- 100,000 a year, two per toy robot.
- A red button that covers the hole at the front of each shoulder and stays on for the toy's life.
- It sits on a flat round face, 20 mm in diameter, on an ABS arm shell.
- The hole is central in that face: 4.6 mm diameter for 3 mm, then tapering from 4.5 to 4.1 mm, 10.5 mm deep in all.
- It carries no working load, only prying fingers and falls. Dry indoor use.

A disc of 17 mm leaves a 1.5 mm ring of the arm's face showing all round. It is 1.6 mm thick with a bevelled edge, which gives a fingernail little to lift.

The peg behind is 4.5 mm across for its first 2.8 mm, so it centres in the 4.6 mm hole with 0.05 mm a side for glue. From there it narrows to 3.8 mm at 5 mm depth, and so clears the hole's taper.

Red ABS bonds well to the ABS arm. The peg is hollow, because a solid one would draw a sink mark into the visible face. A bore of 1.6 mm is too small to prevent that: it leaves a wall of 1.45 mm where the peg meets the disc, 91% of the disc's 1.6 mm, and about 60% is the usual limit. So the bore is 2.6 mm at the disc and 2.7 mm at the tip, which leaves walls of 0.95 mm, or 59%, and 0.55 mm. The tool is a plain two-part mould, parted at the disc's back.

The model, in build123d:

```python
"""Shoulder cap."""

import math
from build123d import *

def spot(axis, at, height):
    a, b = at[:2]
    return Vector({"x": (height, a, b), "y": (a, height, b), "z": (a, b, height)}[axis])


def polar(radius, degrees, centre=(0, 0)):
    return centre[0] + radius * math.cos(math.radians(degrees)), centre[1] + radius * math.sin(math.radians(degrees))


def turned(axis, at, profile):
    """A profile of (radius, height) revolved; one that doesn't start on the axis is a ring."""
    points = [spot(axis, polar(r, 37, at), h) for r, h in profile]
    return Solid.revolve(Face(Wire.make_polygon(points)), 360, Axis(spot(axis, at, 0), spot(axis, (0, 0), 1)))


shoulder_cap_d = 17
cap_peg_d = 4.6

r = shoulder_cap_d / 2
with BuildPart() as part:
    add(turned("y", (0, 0), [(0, 0), (r, 0), (r - 0.1, -1.2), (r - 0.6, -1.6), (0, -1.6)]))
    # The bore keeps the peg's wall under 60% of the disc's, against a sink mark in the face
    add(turned("y", (0, 0), [(1.3, 0), (cap_peg_d / 2 - 0.05, 0), (cap_peg_d / 2 - 0.05, 2.8), (cap_peg_d / 2 - 0.2, 3), (cap_peg_d / 2 - 0.4, 5), (1.35, 5)]))

result = part.part
```
